- Last gear of a toy's drive, and one half of its overload clutch.
- Datum: crank axis, at the toothed face of the clutch plate; z away from the plate.
- Clutch plate, nylon: disc 20.6 across, z −1.2 to 0. Eight face teeth, 0.6 high with 30° flanks, stand on it between radius 7 and 9.8. Its 8 mm hub runs on through the gear, which turns and slides on it.
- Spring: 8.4 inside, 10.2 outside; presses toward the plate with 19 N from z 2.1.
- Two nylon pinions at 16.72 mm: 10 teeth, module 0.6, 20°, shifted +0.35, covering z −1.3 to 3.1. One drives; the other is driven, and takes up to 0.02 N m before its own friction ring slips.
- Ratio to each pinion: 4.6.
- A fixed wall lies at z −1.5.
- The clutch slips at 0.22 N m, at most 0.31. Normal speed 37 rpm, greased.
- 200,000 a year.

The ratio asks for 46 teeth. The pinions have long teeth, so these are short, shifted by −0.35, and the centre distance stays normal.

To save length, the clutch plate lies inside the gear. A recess 22.2 mm across swallows the disc, and the eight face teeth stand on its floor. The rim between recess and tooth roots is still 1.7 mm. The web behind is 1.4 mm thick and carries the spring.

When the clutch slips, the gear slides out by 0.5 mm, to z 2.6. The pinions reach 3.1, so the 3.3 mm wide teeth stay fully in mesh.

With the clutch slipping at 0.31 N m and the driven pinion held, the driving mesh carries 0.31 + 4.6 × 0.02 = 0.40 N m, and a tooth 0.40 / 0.0138 = 29 N. All on one tip, on a root 1.07 mm thick, that bends it with 62 MPa. Acetal yields at about 65. That is close, but near the tip a second pair of teeth shares the load. Acetal also runs well on nylon, at the hub and in both meshes. Injection moulding forms both sets of teeth in one shot.

The model, in CadQuery:

```python
"""Output gear.

The crank axis is z. The brief's datum, the toothed face of the clutch plate, lies at z = -10.9 here, and the brief's z runs toward -z.
"""

import math
import cadquery as cq


def polar(r, degrees):
    return r * math.cos(math.radians(degrees)), r * math.sin(math.radians(degrees))


SLIP = 0.1  # located fits
COARSE = 0.6
OUTPUT_TEETH = 46
SHIFT, BACKLASH, PRESSURE_ANGLE = 0.35, 0.1, 20
LAYER_A = (-9.7, -13.7)
CRANK_END = -18.6
CLUTCH_T, CLUTCH_TEETH, CLUTCH_TOOTH_H, CLUTCH_FLANK, CLUTCH_R, CLUTCH_HUB_D = 1.2, 8, 0.6, 30, (7, 10.3), 8
CLUTCH_SPRING = dict(wire=0.9, outer=10.2, active_coils=2, free_length=10.3, fitted_length=5.6)  # 19 N: with the drag of its hub and mesh the clutch lets go at 0.22 N m
CLUTCH_FACE = LAYER_A[0] - CLUTCH_T
OUTPUT_WEB = (CLUTCH_FACE - CLUTCH_TOOTH_H - SLIP, CRANK_END + CLUTCH_SPRING["fitted_length"])


def flank(teeth, module, shift):
    """Radius and half angle of a tooth at its root, at the foot and middle of its involute, and at its tip."""
    pitch, alpha = module * teeth / 2, math.radians(PRESSURE_ANGLE)
    base, root, tip = pitch * math.cos(alpha), pitch + module * (shift - 1.25), pitch + module * (shift + (0.9 if shift > 0 else 1))
    thick = module * (math.pi / 2 + 2 * shift * math.tan(alpha)) - BACKLASH / 2
    foot = max(base, root)

    def involute(r):
        a = math.acos(base / r)
        return math.tan(a) - a

    def half(r):
        return math.degrees(thick / (2 * pitch) + involute(pitch) - involute(max(r, foot)))

    return [(r, half(r)) for r in (root, foot, 0.6 * foot + 0.4 * tip, tip)]


def spur(teeth, module, z0, z1):
    """Wheels have short teeth, so that the centres stay standard; a tooth lies on +x."""
    (root, a0), (foot, a1), (mid, a2), (tip, a3) = flank(teeth, module, -SHIFT)
    outline = cq.Workplane("XY", origin=(0, 0, z0))
    for k in range(teeth):
        at = 360 * k / teeth
        start = polar(root, at - a0)
        outline = outline.lineTo(*start) if k else outline.moveTo(*start)
        outline = (
            outline.lineTo(*polar(foot, at - a1))
            .threePointArc(polar(mid, at - a2), polar(tip, at - a3))
            .lineTo(*polar(tip, at + a3))
            .threePointArc(polar(mid, at + a2), polar(foot, at + a1))
            .lineTo(*polar(root, at + a0))
        )
    return outline.close().extrude(z1 - z0)


def clutch_tooth(z):
    """A face tooth with sloping flanks, which rides over its mate when the motor drives against a held limb."""
    inner, outer = CLUTCH_R[0], CLUTCH_R[1] - 0.5
    run, pitch = CLUTCH_TOOTH_H / math.tan(math.radians(CLUTCH_FLANK)), 360 / CLUTCH_TEETH

    def section(r):
        half = r * math.tan(math.radians(pitch / 4)) - 0.02
        return [(-half - run / 2, 0), (-half + run / 2, CLUTCH_TOOTH_H), (half - run / 2, CLUTCH_TOOTH_H), (half + run / 2, 0)]

    return (
        cq.Workplane("YZ", origin=(inner, 0, z))
        .polyline(section(inner)).close()
        .workplane(offset=outer - inner)
        .polyline(section(outer)).close()
        .loft(ruled=True)
    )


web, front = OUTPUT_WEB
gear = spur(OUTPUT_TEETH, COARSE, front, LAYER_A[0])

# the clutch's recess, with 2 degrees of draft, and the chamfered bore for its hub
recess_r = CLUTCH_R[1] + 0.8
mouth_r = recess_r + (LAYER_A[0] - web) * math.tan(math.radians(2))
bore_r, lead = (CLUTCH_HUB_D + 0.15) / 2, 0.2
gear = gear.cut(
    cq.Workplane("XZ")
    .polyline([
        (0, LAYER_A[0]),
        (mouth_r, LAYER_A[0]),
        (recess_r, web),
        (bore_r + lead, web),
        (bore_r, web - lead),
        (bore_r, front),
        (0, front),
    ])
    .close()
    .revolve(360, (0, 0), (0, 1))
)

tooth = clutch_tooth(web)
for k in range(CLUTCH_TEETH):
    gear = gear.union(tooth.rotate((0, 0, 0), (0, 0, 1), 360 * k / CLUTCH_TEETH))

result = gear
```
